I need the male half of a piercing pair for hand pliers. It pushes cloth or leather into the round mouth of a hollow die and must find the centre of that mouth by itself.

Take the face where the tool seats in its holder as datum. The holder offers a seat 10 mm across and grips a 5.0 mm stem in a hole 5.6 mm deep, with a 0.4 mm chamfer at the entry. The jaw's open back ends about 8.7 mm behind the seat; a fingertip pushes the tool out from there.

With the jaws closed, the die's rim lies 4.8 mm in front of the seat if its 3 mm mouth is in use, and 3.8 mm if its 4 mm mouth is. The tool must touch either rim exactly there. The force is up to 1,140 N. 100,000 a year.

Two rims at two distances fix the flank: 3 mm in diameter at 4.8 mm and 4 mm at 3.8 mm. The cone therefore loses 1 mm of diameter per millimetre of height, an included angle of 53°. It starts at 6.4 mm on the flange and ends in a small flat with a broken edge, which leads it into the die.

The flange is 10 mm across, to fill the seat, and 1.4 mm thick. The stem is 5 mm in diameter and 7.5 mm long. It passes right through the holder and ends about 1 mm inside the jaw's back, where a fingertip reaches it. A 0.4 mm chamfer opens the holder's grip, and a 0.5 mm radius strengthens the root.

The flank bears on a narrow hard rim, so the cone is O1 tool steel, turned from bar and hardened. The stem is ground to suit the holder, and the tool is oiled.

The model, in CadQuery:

```python
"""Cone."""

import cadquery as cq

FLANGE_D, FLANGE_T, TOOL_EDGE, TOOL_ROOT = 10, 1.4, 0.2, 0.5
STEM_D = 5
CONE_D, CONE_TIP_D, CONE_H = 6.4, 2, 4.4
STEM_L, STEM_LEAD = 7.5, 0.4  # the cone's stem ends where a fingertip reaches it


def tool(stem_end, working_end):
    """A piercing tool: a stem and a flange between its two ends, which are given as (radius, z)."""
    stem, r, e = STEM_D / 2, FLANGE_D / 2, TOOL_EDGE
    profile = [*stem_end, (stem, 0), (r - e, 0), (r, e), (r, FLANGE_T - e), (r - e, FLANGE_T), *working_end]
    return (
        cq.Workplane("XZ")
        .polyline(profile)
        .close()
        .revolve(360, (0, 0, 0), (0, 1, 0))
        .edges("%CIRCLE")
        .filter(lambda edge: abs(edge.radius() - stem) < 0.01 and abs(edge.Center().z) < 0.01)
        .fillet(TOOL_ROOT)
    )


def cone_tip():
    """(radius, z) of the flank and of the broken edge that leads the tip into the die."""
    top, tip = FLANGE_T + CONE_H, CONE_TIP_D / 2
    return [(CONE_D / 2, FLANGE_T), (tip + TOOL_EDGE * (CONE_D / 2 - tip) / CONE_H, top - TOOL_EDGE), (tip - TOOL_EDGE, top)]


r = STEM_D / 2

result = tool([(0, -STEM_L), (r - STEM_LEAD, -STEM_L), (r, STEM_LEAD - STEM_L)], [*cone_tip(), (0, FLANGE_T + CONE_H)])
```
